A servo motor with a flanged 32-tooth pulley drives the shaft of a linear module at half its own speed, through an endless HTD 3M belt 20 mm wide, and the shaft needs the matching pulley. Measured from the 21 mm spacer that this pulley rests against, the belt's middle runs at 16 mm, and the 15 mm shaft ends at 26.5 mm, with an M6 thread for a screw and a 24 mm washer; its key is 5 mm wide, 22 mm long with round ends, and stands 2 mm proud. The pulley goes on last, through the belt that already hangs on the motor pulley, and turns inside a guard 67 mm wide; it passes 7.6 N m at up to 1,500 rpm in dry air, and the maker, who cuts no gear teeth, needs 400 a year.

Half speed from 32 teeth takes 64. The shop can't cut them, so I saw a slice of bought toothed bar and turn it in a collet that centres on the teeth. Across the teeth it measures 60.4 mm, which fits the guard with the belt on.

Aluminium 6061-T6 is strong enough. Even if the key carried all the torque, it would press on the hub with 7,600/7.5/(17 x 2) = 30 N/mm².

The pulley has no flanges, because it must slip sideways into the hanging belt. The motor pulley's flanges guide the belt, and teeth 22 mm wide leave it 1 mm on each side.

A hub 5 mm long and 30 mm in diameter rests on the spacer and brings the middle of the teeth to 5 + 11 = 16 mm. The whole pulley is 27 mm long, 0.5 mm more than the shaft's seat, so the washer clamps the pulley and not the shaft's end. The keyway is broached right through.

CAD program (FreeCAD, mm):

```python
"""Large pulley."""

import math

import FreeCAD as App
import Part
from FreeCAD import Vector

SEAT_LEAD_IN = 0.3
HTD_3M = dict(pitch=3, line=0.38, tooth=(1.7, 1.15), groove=(1.9, 1.2), tip=0.3, back=1.25)
LARGE_TEETH = 64
REDUCTION_FACE = 22
LARGE_HUB = dict(d=30, length=5)
LARGE_PULLEY_L = LARGE_HUB["length"] + REDUCTION_FACE
SHAFT_BEARING = dict(bore=15, outside=35, width=11, inner_ring=21.4)  # 6202
SHAFT_D = SHAFT_BEARING["bore"]
STUB_KEY = dict(width=5, length=22)
KEY_IN_HUB = {5: 2.3}


def round_step(d, start, end):
    """A turned diameter along z."""
    return Part.makeCylinder(d / 2, end - start, Vector(0, 0, start))


def turned(corners):
    """A ring about z from the corners (radius, z) of its section."""
    points = [Vector(r, 0, z) for r, z in corners]
    section = Part.Face(Part.makePolygon(points + points[:1]))
    return section.revolve(Vector(0, 0, 0), Vector(0, 0, 1), 360)


def keyed_bore(d, key, start, end):
    mouth = d / 2 + SEAT_LEAD_IN
    bore = turned([(0, start), (mouth, start), (d / 2, start + SEAT_LEAD_IN), (d / 2, end - SEAT_LEAD_IN), (mouth, end), (0, end)])
    width = key["width"]
    keyway = Part.makeBox(d / 2 + KEY_IN_HUB[width], width, end - start, Vector(0, -width / 2, start))
    return bore, keyway


def pulley_section(belt, teeth):
    """Round grooves that blend into the lands."""
    radius = teeth * belt["pitch"] / (2 * math.pi) - belt["line"]
    groove, tip = belt["groove"][0] / 2, belt["tip"]
    root = Vector(radius - belt["groove"][1], 0, 0)
    centre = root + Vector(groove, 0, 0)
    along = ((radius - tip) ** 2 + centre.x ** 2 - (groove + tip) ** 2) / (2 * centre.x)
    blend = Vector(along, math.sqrt((radius - tip) ** 2 - along ** 2), 0)
    flank = centre + (blend - centre).normalize() * groove
    land = Vector(blend).normalize() * radius
    tip_middle = blend + ((flank - blend).normalize() + (land - blend).normalize()).normalize() * tip

    def below(point):
        return Vector(point.x, -point.y, 0)

    half_pitch = math.pi / teeth
    land_middle = Vector(radius * math.cos(half_pitch), radius * math.sin(half_pitch), 0)
    next_land = App.Rotation(Vector(0, 0, 1), 360 / teeth).multVec(below(land))
    tooth = [
        Part.Arc(below(land), below(tip_middle), below(flank)).toShape(),
        Part.Arc(below(flank), root, flank).toShape(),
        Part.Arc(flank, tip_middle, land).toShape(),
        Part.Arc(land, land_middle, next_land).toShape(),
    ]
    edges = [edge.rotated(Vector(0, 0, 0), Vector(0, 0, 1), k * 360 / teeth) for k in range(teeth) for edge in tooth]
    return Part.Face(Part.Wire(edges))


hub_d, hub_l = LARGE_HUB["d"], LARGE_HUB["length"]
hub = round_step(hub_d, 0, hub_l)
section = pulley_section(HTD_3M, LARGE_TEETH).translated(Vector(0, 0, hub_l))
rim = section.extrude(Vector(0, 0, REDUCTION_FACE))
pulley = hub.fuse(rim).removeSplitter()
for tool in keyed_bore(SHAFT_D, STUB_KEY, 0, LARGE_PULLEY_L):
    pulley = pulley.cut(tool)

result = pulley.removeSplitter()
Part.show(result)
```
